- Open tray on top of a transport robot, loaded and emptied by hand all day.
- It stands on a flat deck, 688 x 470 mm, 740 mm above the floor, and should look like one piece with it. The rim may be no higher than 950.
- Fixing: six M5 threads, 12 mm deep, at x = 0 and ±160, y = ±200 from the deck's middle. They are in rails under its 3 mm sheet, which has 5.5 mm holes there.
- It must take a 600 x 400 container and up to 202 kg.
- The robot brakes at 0.9 m/s², so a sliding load pushes an end wall with 182 N.
- Dry rooms; 500 a year.

With the deck under its whole floor, the tray only has to keep the load from sliding off. A 3 mm sheet of 5052-H32, cut, bent up on four sides and anodised, is enough.

Outside it matches the deck. Inside, 682 x 464 mm leaves 41 mm at each end of the container and 32 mm at each side for fingers. The walls are 102 mm high, which puts the rim at 842 mm.

Each end wall has two open slots, 48 mm wide, down to 14 mm above the underside. If the sliding load pushes right at the rim, the wall bends at the slots' foot with 182 x 88 / 550 = 29 MPa.

Ears on the walls close the corners to a 0.5 mm seam without welding. Rim, slots and corners have their edges broken by 0.3 mm on a router, since bare arms rub there. Button heads on the six screws would stand 2.75 mm above the floor, right where a container's long edges come, and it might sit slightly tilted. The six holes are therefore countersunk at 90° to 11.2 mm, which takes 2.85 mm of the 3 mm floor, for flush M5 x 12 screws to ISO 10642.

The part in CadQuery (millimetres):

```python
"""Tray."""

import cadquery as cq

deck_half_x = 344
deck_half_y = 235
tray_t, tray_height, tray_slot, tray_slot_y, tray_slot_r, tray_sill = 3, 102, 48, 96, 4, 14
end_holes = (-200, 200)
bearers = (-160, 0, 160)
tray_holes = [(x, y) for x in bearers for y in end_holes]
clear = {3: 3.4, 4: 4.5, 5: 5.5, 6: 6.6, 8: 9, 10: 11}
BOTH = (-1, 1)


def channel(length, width, height, t):
    """A sheet folded to a U along x, bent to an inner radius t."""
    upright = (True, True, False)
    outside = cq.Workplane("XY").box(length, width, height, centered=upright).edges("|X and <Z").fillet(2 * t)
    inside = cq.Workplane("XY").box(length, width - 2 * t, height, centered=upright).edges("|X and <Z").fillet(t)
    return outside.cut(inside.translate((0, 0, t)))


x, y, h, r = deck_half_x, deck_half_y, tray_height, tray_slot_r
relief = 2 * tray_t + 1
tray = channel(2 * (x - relief), 2 * y, h, tray_t).union(
    channel(2 * (y - relief), 2 * x, h, tray_t).rotate((0, 0, 0), (0, 0, 1), 90)
)

for side in BOTH:  # ears close the corners
    ears = cq.Workplane("XY", origin=(0, 0, relief))
    tray = tray.union(
        ears.center(0, side * (y - tray_t / 2)).box(2 * x, tray_t, h - relief, centered=(True, True, False))
    )
    tray = tray.union(
        ears.center(side * (x - tray_t / 2), 0).box(
            tray_t, 2 * (y - tray_t) - 1, h - relief, centered=(True, True, False)
        )
    )

for side in BOTH:
    a, b = side * tray_slot_y - tray_slot / 2, side * tray_slot_y + tray_slot / 2
    slot = (
        cq.Workplane("YZ")
        .moveTo(a - 6, h + 10)
        .lineTo(a - 6, h)
        .lineTo(a - r, h)
        .tangentArcPoint((a, h - r), relative=False)
        .lineTo(a, tray_sill + r)
        .tangentArcPoint((a + r, tray_sill), relative=False)
        .lineTo(b - r, tray_sill)
        .tangentArcPoint((b, tray_sill + r), relative=False)
        .lineTo(b, h - r)
        .tangentArcPoint((b + r, h), relative=False)
        .lineTo(b + 6, h)
        .lineTo(b + 6, h + 10)
        .close()
        .extrude(x, both=True)
    )
    tray = tray.cut(slot)

# through holes for ISO 10642 heads; a container's long edges stand on the screws
tray = (
    tray.copyWorkplane(cq.Workplane("XY", origin=(0, 0, tray_t)))
    .pushPoints(tray_holes)
    .cskHole(clear[5], 2 * 1.12 * 5, 90)
)

result = tray
```
